- Moves cooling air through a bench pump, from a front grille back over its electronics.
- Turns with the pump shaft, counter-clockwise seen from the front, at up to 2,700 rpm, in air up to 40 °C.
- Datum: the shim face on the shaft against which it rests.
- Shaft: 9.95 mm seat ending 12.5 mm beyond the datum, with a flat 1 mm deep that starts 1 mm out. An M4 screw and a 12 mm washer close the end.
- Behind: fixed stands reach to 1 mm short of the datum, outside 27 mm radius.
- Room in front: 100 mm diameter and 16 mm long.
- 2,000 a year.

I want a fan that leaves a two-part mould without slides. Seven blades at 20° do that: seen along the shaft they never overlap, and about 10° stays open between neighbours at the hub. The material is PA6 with 30% glass, stiff enough for thin blades at 40 °C.

The fan is 96 mm across, leaving 2 mm all round in its room, so the tips run at 0.048 m × 283 rad/s = 13.6 m/s. The blades are 1.7 mm thick.

The 38 mm hub is hollow, with walls of about 2 mm, so that it doesn't sink or warp. Its bore has a flat that takes the drive from the shaft. The hub is 13 mm long, 0.5 mm more than the seat, so the washer clamps the fan and not the shaft end.

CAD program (CadQuery, mm):

```python
"""Fan."""

import math
import cadquery as cq

bar_draft = 0.6
fan_seat_d = 10
fan_l = 13
flat_depth = 1
fan_d, fan_hub_d, blades, blade_angle, blade_t = 96, 38, 7, 20, 1.8


def tan(degrees):
    return math.tan(math.radians(degrees))


def turned(profile):
    """Revolves points (radius, height), with the seam on -x, between two blades."""
    return (
        cq.Workplane("XZ")
        .polyline(profile)
        .close()
        .revolve(360, (0, 0, 0), (0, 1, 0))
        .rotate((0, 0, 0), (0, 0, 1), 180)
    )


flat_z = fan_seat_d / 2 - flat_depth


def blade_prism(low, high):
    """One blade's outline, between two planes at these heights over its middle plane."""
    outline = (
        cq.Workplane("XY")
        .moveTo(40, 14)
        .lineTo(17, 6.5)
        .lineTo(17, -6.5)
        .lineTo(40, -14)
        .threePointArc((fan_d / 2, 0), (40, 14))
        .close()
        .extrude(fan_l)
    )
    y, middle = 20, fan_l / 2
    rise = y * tan(blade_angle)
    layer = (
        cq.Workplane("YZ")
        .polyline([
            (-y, middle - rise + low),
            (y, middle + rise + low),
            (y, middle + rise + high),
            (-y, middle - rise + high),
        ])
        .close()
        .extrude(fan_d)
    )
    return outline.intersect(layer)


# under each blade the hub is drafted the other way
blade = (
    turned([(0, 0), (fan_hub_d / 2, 0), (fan_hub_d / 2 + 0.2, fan_l), (0, fan_l)])
    .intersect(blade_prism(-fan_l, 0))
    .union(blade_prism(-blade_t / 2, blade_t / 2))
)

fan = turned([(0, 0), (fan_hub_d / 2 - 0.1, 0), (fan_hub_d / 2 - 0.3, fan_l), (0, fan_l)])
for i in range(blades):
    fan = fan.union(blade.rotate((0, 0, 0), (0, 0, 1), i * 360 / blades))
fan = fan.cut(turned([(7.3, 0), (16.8, 0), (16.6, fan_l - 2), (7.5, fan_l - 2)]))

seat_r = fan_seat_d / 2 + 0.08
fan = fan.cut(cq.Workplane("XY").circle(seat_r).extrude(1.5))

# bears on the shaft's flat
flat_y = flat_z + 0.12
flat_x = math.sqrt(seat_r**2 - flat_y**2)
seat = (
    cq.Workplane("XY", origin=(0, 0, 1.5))
    .moveTo(-flat_x, flat_y)
    .threePointArc((0, -seat_r), (flat_x, flat_y))
    .close()
    .extrude(fan_l - 1.5, taper=bar_draft)
)
fan = fan.cut(seat)

result = fan
```
